Rails with suction cups rise parallel to their arms on pairs of swinging links. This is one such link; each rail has four.

- It joins two axles 258 mm apart and swings from 14 to 41 degrees to the arm.
- Each axle end is 15.95 mm in diameter and 9.5 mm long, from a shoulder 50 mm off the arm's centre line. A 36 mm washer and an M8 screw close it. Link and axle must be clamped together, since the axle turns in bushes elsewhere.
- Load: up to 1 kN along the link, in either direction.
- The wall of the slot in which the arm moves is 130 mm from the arm's centre line.
- All four links of a rail must match in length, or the rail binds.

Yearly need: 1,440.

Strength hardly matters here: 1 kN on the section beside the hole, 24 x 10 mm, is 4 MPa. The joints set the sizes instead.

The link is a flat S235 bar with round ends, 40 mm wide, so the 36 mm washer seats fully on it. It is 10 mm thick, 0.5 more than the axle's end is long; the washer therefore presses on the link and clamps it against the shoulder. The holes are 16 mm for the 15.95 axle ends, with small lead-ins on both faces, and need no bushes because nothing turns in them.

Laser cutting gives the outline without tooling. I drill both holes in one jig, so that every link has the same 258 mm between centres. The shape is symmetrical and fits either side and either way round.

The model, in build123d:

```python
"""Lift link."""

from build123d import *

LEAD_IN = 0.5
LINK = 258
LINK_BAR = (40, 10)
LINK_SEAT = 16
Z = Vector(0, 0, 1)


def countersunk(d, head, points, along=Z, depth=None):
    with Locations(*[Plane(Vector(*p), z_dir=along) for p in points]):
        CounterSinkHole(d / 2, head / 2, depth, counter_sink_angle=90)


def seats(d, points, length):
    """Holes for pins and bushes through a piece that lies about z = 0, with a lead-in at each end."""
    for k in (-1, 1):
        countersunk(d, d + 2 * LEAD_IN, [(x, y, k * length / 2) for x, y in points], Z * k)


length = LINK
hole = LINK_SEAT

with BuildPart() as p:
    with BuildSketch():
        with Locations((length / 2, 0)):
            SlotCenterToCenter(length, LINK_BAR[0])
    extrude(amount=LINK_BAR[1] / 2, both=True)
    seats(hole, [(0, 0), (length, 0)], LINK_BAR[1])

result = p.part
```
